The middle section of a servo motor, 55 mm square at most, holds the stator, takes 2.8 Nm from it and sheds about 70 W at up to 125 °C. Measured from its front face, a flange spigot of 46.96 mm with an O-ring enters 4 mm, with four M3 screws on a 54 mm circle, at 30° and every 90° on, reaching 6.5 mm in; M5 mounting screws on a 63 mm circle at 45° seat their heads in the plane of that face and are driven from behind; and the steel stator, 48.09 ±0.038 mm across and 50.75 long, starts at 25, with epoxy resin, bonded to the bore, for 13.6 mm behind it. The rear face lies at 95, where a 50.96 mm spigot with an O-ring enters 4 mm and M3 screws at (±23.2, 16.3) and (±16.3, -23.2) reach 6.5 mm in; 6,000 are needed a year.

The wall has to stay even over 95 mm, so I saw the housing from its own 6063-T6 extrusion. Casting draft of 0.6° would shift the wall by 1.0 mm, and over the stator it is only 3.5 mm thick at the flats.

All bores are cut in one holding: 47 mm in front, 48 for the stator, 51 at the rear. The step from 47 to 48 stops the stator at 25 mm. The seat is JS6, for a nominal shrink fit of 0.09 mm. Aluminium outgrows steel by 48 × 12e-6 × 105 = 0.06 mm at 125 °C, so 0.03 is left, but none with both at their limits: 0.09 - 0.038 - 0.008 - 0.06 leaves the stator 0.016 mm loose. The resin behind it then has to hold the 2.8 Nm, which is 117 N at the bore, or 0.06 MPa over 13.6 mm of its length. Epoxy carries many times that on clean aluminium, so the bore must be degreased before the stator goes in.

Four corner scallops, 41 mm long, make way for the mounting screws. They leave a radius of 4.9 mm round each screw, enough for an 8.5 mm head, and 2.6 mm of wall over the stator. The M3 threads are 7.5 mm deep, 1 mm more than the screws reach.

The part in CadQuery (millimetres):

```python
"""Stator housing."""

from math import cos, radians, sin
import cadquery as cq

SIDE = 55.0
CORNER_R = 5.0
HALF = SIDE / 2
FLANGE_T = 9.0
HOUSING_L = 95.0
LEAD_IN = 0.5
END_SPIGOT_D = 47.0
MID_SPIGOT_D = 51.0
SOCKET_L = 4.3
FLANGE_SCREW_PCD = 54.0
FLANGE_SCREW_ANGLE = 30
EDGE_BREAK = 0.3
GROOVE_PITCH, GROOVE_W, GROOVE_DEPTH, GROOVE_FLOOR = 18.0, 5.2, 2.2, 1.2
SCALLOP_FROM, SCALLOP_R, SCALLOP_L, SCALLOP_FILLET = 17.0, 6.2, 41.0, 1.0
TIE_WIDE = 23.2
TIE_NARROW = 16.3
TIES = [(TIE_WIDE, TIE_NARROW), (-TIE_WIDE, TIE_NARROW), (-TIE_NARROW, -TIE_WIDE), (TIE_NARROW, -TIE_WIDE)]
HOUSING_THREAD, HOUSING_DRILL = 7.5, 9.5
STATOR_D = 48.0
STACK_AT = 34.0


def polar(r, angle):
    return r * cos(radians(angle)), r * sin(radians(angle))


FLANGE_SCREWS = [polar(FLANGE_SCREW_PCD / 2, FLANGE_SCREW_ANGLE + 90 * k) for k in range(4)]


def revolved(points):
    """A closed outline of (r, z) points, revolved about the Z axis."""
    return cq.Workplane("XZ").polyline(points).close().revolve(360, (0, 0, 0), (0, 1, 0))


def bore_waste(line):
    """All that lies between a bored line and the axis."""
    return revolved([(0, line[0][1]), *line, (0, line[-1][1])])


def tapped_hole(d, core, thread, drill):
    """A blind hole below z = 0: the thread at its major diameter, then the tap drill and its point."""
    return revolved([(0, 0), (d / 2, 0), (d / 2, -thread), (core / 2, -thread), (core / 2, -drill),
                     (0, -drill - 0.3 * core)])


M3_HOUSING_HOLE = tapped_hole(3, 2.5, HOUSING_THREAD, HOUSING_DRILL)
HOUSING_BORE_LINE = [(MID_SPIGOT_D / 2 + 2 * LEAD_IN, HOUSING_L + LEAD_IN), (MID_SPIGOT_D / 2, HOUSING_L - LEAD_IN),
                     (MID_SPIGOT_D / 2, HOUSING_L - SOCKET_L), (STATOR_D / 2 + EDGE_BREAK, HOUSING_L - SOCKET_L),
                     (STATOR_D / 2, HOUSING_L - SOCKET_L - EDGE_BREAK), (STATOR_D / 2, STACK_AT - FLANGE_T),
                     (END_SPIGOT_D / 2, STACK_AT - FLANGE_T), (END_SPIGOT_D / 2, LEAD_IN), (END_SPIGOT_D / 2 + 2 * LEAD_IN, -LEAD_IN)]


def housing_profile():
    """The extruded profile: a rounded square with two V grooves in each of its left and right sides."""
    profile = cq.Workplane("XY").rect(SIDE, SIDE).extrude(HOUSING_L).edges("|Z").fillet(CORNER_R)
    for side in (1, -1):
        for y in (-GROOVE_PITCH / 2, GROOVE_PITCH / 2):
            groove = (
                cq.Workplane("XY")
                .polyline([(side * HALF, y - GROOVE_W / 2), (side * HALF, y + GROOVE_W / 2),
                           (side * (HALF - GROOVE_DEPTH), y + GROOVE_FLOOR / 2),
                           (side * (HALF - GROOVE_DEPTH), y - GROOVE_FLOOR / 2)])
                .close()
                .extrude(HOUSING_L)
            )
            profile = profile.cut(groove)
    return profile


scallop = (
    cq.Workplane("XY")
    .center(SCALLOP_FROM + HALF / 2, SCALLOP_FROM + HALF / 2)
    .rect(HALF, HALF)
    .extrude(SCALLOP_L)
    .edges("|Z").fillet(SCALLOP_R)
    .faces(">Z").edges().fillet(SCALLOP_FILLET)
)

housing = housing_profile().cut(bore_waste(HOUSING_BORE_LINE))
for k in range(4):
    housing = housing.cut(scallop.rotate((0, 0, 0), (0, 0, 1), 90 * k))

flange_hole = M3_HOUSING_HOLE.rotate((0, 0, 0), (1, 0, 0), 180)
for x, y in FLANGE_SCREWS:
    housing = housing.cut(flange_hole.translate((x, y, 0)))
for x, y in TIES:
    housing = housing.cut(M3_HOUSING_HOLE.translate((x, y, HOUSING_L)))

result = housing
```
